Between a welding robot and its torch we need a mount that doesn't conduct. Metal on the two sides must stay at least 3 mm apart everywhere, screws included.

The datum is the robot's flange face. The flange has a 50 mm rim, free for 7 mm behind the face, where a 79 mm ring begins. It has four M6 threads on a 40 mm circle at 45° to the axes, and a 6 mm pin at 0° on that circle, which stands 6 mm proud. Dots on the ring and, at 0°, on the rim 3 mm behind the face meet at the zero of the wrist's last axis. A mount that hides the rim's dot must carry one in its place.

On the other side comes a collision sensor, 80 mm across, with a 22 mm spigot 3 mm long. Its four M5 screws lie on a 64 mm circle at 0°, 90°, 180° and 270° and reach 12 mm in. They pass through 5.5 mm holes in the sensor, which has no locating pin. The torch's nozzle ends 107 mm off the axis. Its bracket is held to the sensor's front by two M6 screws in 6.6 mm holes, 16 mm either side of the axis, and covers the M5 screw at 90°.

The wrist can bend the joint with up to 137 N m. The torch must return to the same place after the mount has been off. Heat and spatter are near. We make 400 robots a year.

Phenolic laminate insulates, stands the warmth near a torch and is stiff enough to hold the tool point. It is turned from rod, 78 mm across, then drilled and tapped.

A skirt reaches 5 mm back over the robot's rim and centres the part, still 2 mm clear of the ring behind. A reamed hole on the pin sets the angle. At the other end a 22 mm bore, 4 mm deep, centres the sensor.

The sensor must come off to reach the M6 screws. Its own screws have 0.25 mm of play either way at 32 mm from the axis, which is 0.45°, or 0.25 x 107 / 32 = 0.8 mm at the nozzle. They alone wouldn't bring the torch back to the same place, so a pin sets the sensor's angle. The mount has a reamed 4 mm hole for it, 7 mm deep, at 22.5° on the 64 mm circle. A 4 mm pin has at most 0.03 mm of play in an H7 hole, which moves the nozzle by no more than 0.03 x 107 / 32 = 0.1 mm. The sensor's maker is asked for the pin, pressed in and 6 mm proud. It stays 8 mm from the nearest M6 head. The sensor's maker must confirm that its body can take the pin at that spot. Until the sensor has its pin, the torch can still come back 0.8 mm out either way.

The torch's bracket must stay on the sensor meanwhile. If it has to come off to free the M5 screw at 90°, the play of its own screws shifts the nozzle by up to 0.3 x 107 / 16 = 2 mm. So the bracket's designer is asked for a 7 mm hole in front of that screw, for a long 4 mm key.

The body is 26 mm long so that both sets of screws fit without meeting. The M6 heads sink into 13 mm counterbores whose floor is 11.5 mm from the flange. With a washer under it, each head still ends about 7 mm below the sensor. No robot-side screw or pin comes within 4 mm of torch-side metal.

The M5 threads are 14 mm deep. At 137 N m one screw pulls with 137 / 0.064 = 2.1 kN, about 11 MPa over the thread's cylinder.

CAD program (FreeCAD, mm):

```python
"""Adapter. The insulating flange: no screw or pin of the robot's side comes within 4 mm of metal on the torch's side."""

import math
import FreeCAD as App
import Part
from FreeCAD import Vector

PITCH = {3: 0.5, 4: 0.7, 5: 0.8, 6: 1, 8: 1.25, 10: 1.5, 12: 1.75, 16: 2}
TAP_DRILL = {3: 2.5, 4: 3.3, 5: 4.2, 6: 5, 8: 6.8, 10: 8.5, 12: 10.2, 16: 14}
CLEARANCE = {3: 3.4, 4: 4.5, 5: 5.5, 6: 6.6, 8: 9, 10: 11, 12: 13.5, 16: 17.5}
LEAD_IN = 0.5
EDGE = 0.3
DRILL_POINT = 140


def polar(radius, angle, z=0):
    return Vector(radius * math.cos(math.radians(angle)), radius * math.sin(math.radians(angle)), z)


def ring(circle, count, first=None, z=0):
    """Points on a pitch circle; the first lies half a step off the x axis unless it is given."""
    return [polar(circle / 2, (180 / count if first is None else first) + k * 360 / count, z) for k in range(count)]


def turned(profile):
    """Revolves (diameter, height) points about the z axis."""
    points = [Vector(d / 2, 0, z) for d, z in profile]
    face = Part.Face(Part.makePolygon(points + points[:1]))
    return face.revolve(Vector(0, 0, 0), Vector(0, 0, 1), 360)


def drilled_depth(d, depth, kind):
    return depth + {"drilled": 0, "reamed": 1.5, "tapped": 2 * PITCH.get(d, 0)}[kind]


def drill_size(d, kind):
    return {"drilled": d, "reamed": round(d - 0.2, 1), "tapped": TAP_DRILL.get(d)}[kind]


def holes(at, normal, d, depth, kind="drilled"):
    """Tools for holes that go in against the normal; kind: drilled, tapped or reamed."""
    size, end = drill_size(d, kind), drilled_depth(d, depth, kind)
    pilot = [(size, -depth), (size, -end)] if size < d else []
    tip = -end - size / 2 / math.tan(math.radians(DRILL_POINT / 2))
    tool = turned([(0, 0), (d, 0), (d, -depth), *pilot, (0, tip)])
    turn = App.Rotation(Vector(0, 0, 1), normal)
    return [tool.transformed(App.Placement(p, turn).toMatrix()) for p in at]


TOOL_CIRCLE = 40
TOOL_RIM = 50
TOOL_PIN = [Vector(TOOL_CIRCLE / 2, 0, 0)]
ADAPTER_LENGTH, ADAPTER_FLOOR, SENSOR_PILOT = 26, 11.5, 22
SENSOR_SCREWS = ring(64, 4, 0, ADAPTER_LENGTH)
ADAPTER_D, ADAPTER_SKIRT = 78, 5
SENSOR_PIN = [polar(32, 22.5, ADAPTER_LENGTH)]  # a pin in the sensor brings the torch back to the same angle

outside = [
    (ADAPTER_D - 2 * LEAD_IN, -ADAPTER_SKIRT),
    (ADAPTER_D, -ADAPTER_SKIRT + LEAD_IN),
    (ADAPTER_D, ADAPTER_LENGTH - LEAD_IN),
    (ADAPTER_D - 2 * LEAD_IN, ADAPTER_LENGTH),
]
inside = [
    (TOOL_RIM + 2 * EDGE, -ADAPTER_SKIRT),
    (TOOL_RIM, -ADAPTER_SKIRT + EDGE),
    (TOOL_RIM, 0),
    (16 + 2 * EDGE, 0),
    (16, EDGE),
    (16, ADAPTER_LENGTH - 4 - EDGE),
    (16 + 2 * EDGE, ADAPTER_LENGTH - 4),
    (SENSOR_PILOT, ADAPTER_LENGTH - 4),
    (SENSOR_PILOT, ADAPTER_LENGTH - EDGE),
    (SENSOR_PILOT + 2 * EDGE, ADAPTER_LENGTH),
]
piece = turned(outside + inside[::-1])

up, down = Vector(0, 0, 1), Vector(0, 0, -1)

# counterbores
cuts = [Part.makeCylinder(13 / 2, ADAPTER_LENGTH - ADAPTER_FLOOR, p) for p in ring(TOOL_CIRCLE, 4, z=ADAPTER_FLOOR)]
# tool screws
cuts += holes(ring(TOOL_CIRCLE, 4, z=ADAPTER_LENGTH), up, CLEARANCE[6], ADAPTER_LENGTH + 0.5)
# tool pin
cuts += holes(TOOL_PIN, down, 6, 7, "reamed")
# zero mark: a shallow dot, which meets the one on the robot's ring at the zero of the wrist's last axis
cuts += holes([Vector(ADAPTER_D / 2, 0, -2)], Vector(1, 0, 0), 2, 0.3)
# sensor screws
cuts += holes(SENSOR_SCREWS, up, 5, 14, "tapped")
# sensor pin
cuts += holes(SENSOR_PIN, up, 4, 7, "reamed")

result = piece.cut(cuts)
Part.show(result)
```
